Four soldered joints on a 7.4 V coaxial socket sit close under a metal gearbox in a prosthetic hand, and need an insulating cover. Take the centre of the socket's flange, on its top face, as datum: the tag row is 6 mm long, 3 mm wide and 2 mm high, its joints want 1 mm of room above, and the gearbox starts at 4.0 mm. All round is a 9.2 mm bore in an aluminium frame. Four 1 mm leads, already soldered, leave square to the row into a notch 6.4 mm wide; a quarter turn clockwise from there, seen from above, the bore has an open slot 4 mm wide. The cover mustn't turn and pinch the leads. It carries no load, stays dry, and 600 are needed a year.

There are only 4 mm of height, so the cover is a thin cup: 3 mm of room, a 0.8 mm roof, and 0.2 mm left under the gearbox. PA12 insulates, and powder printing makes 600 such small cups a year without a mould.

The tag row's corners lie on a 6.7 mm circle, so a 7.2 mm bore clears them by about 0.25 mm. A 0.8 mm wall brings the outside to 8.8 mm, which drops into the frame's bore with 0.2 mm all round.

The leads are on before the cover is, so their window, 5.8 mm wide, is open right down to the lower edge and the cup slides over them. A key 3.6 mm wide stands in the frame's slot and keeps the window facing the notch. Flange below and gearbox above shut the cup in, so it needs no fastener.

CAD program (CadQuery, mm):

```python
"""Socket cap. It stands on the coaxial socket's flange, and keeps tags and joints from gearbox and frame. The leads leave by its window; its key lies in the frame's slot."""

import cadquery as cq

LEAD = 0.3  # lead-in chamfer of bores and shaft ends
SOCKET_TAGS = (3, 6, 2)
SOCKET_CAP_BORE, SOCKET_CAP_WALL, JOINT_ROOM = 7.2, 0.8, 1  # the insulating cap, and its room over the tags
SOCKET_CAP_WINDOW, SOCKET_CAP_KEY, SOCKET_CAP_PLAY = 5.8, 1.2, 0.2
SOCKET_CAP_R, SOCKET_CAP_ROOM = SOCKET_CAP_BORE / 2 + SOCKET_CAP_WALL, SOCKET_TAGS[2] + JOINT_ROOM

WIRE_SLOT = 4

bore, top = SOCKET_CAP_BORE / 2, SOCKET_CAP_ROOM + SOCKET_CAP_WALL
key_depth = SOCKET_CAP_WALL + SOCKET_CAP_KEY

key = cq.Workplane("XY", origin=(0, -bore - key_depth, 0)).box(
    WIRE_SLOT - 2 * SOCKET_CAP_PLAY, key_depth, SOCKET_TAGS[2], centered=(True, False, False)
)
window = cq.Workplane("XY").box(
    SOCKET_CAP_R + 1, SOCKET_CAP_WINDOW, SOCKET_CAP_ROOM, centered=(False, True, False)
)

cap = (
    cq.Workplane("XY")
    .circle(SOCKET_CAP_R)
    .extrude(top)
    .faces(">Z")
    .edges()
    .chamfer(LEAD)
    .union(key)
    .cut(cq.Workplane("XY").circle(bore).extrude(SOCKET_CAP_ROOM))
    .cut(window)
)

result = cap
```
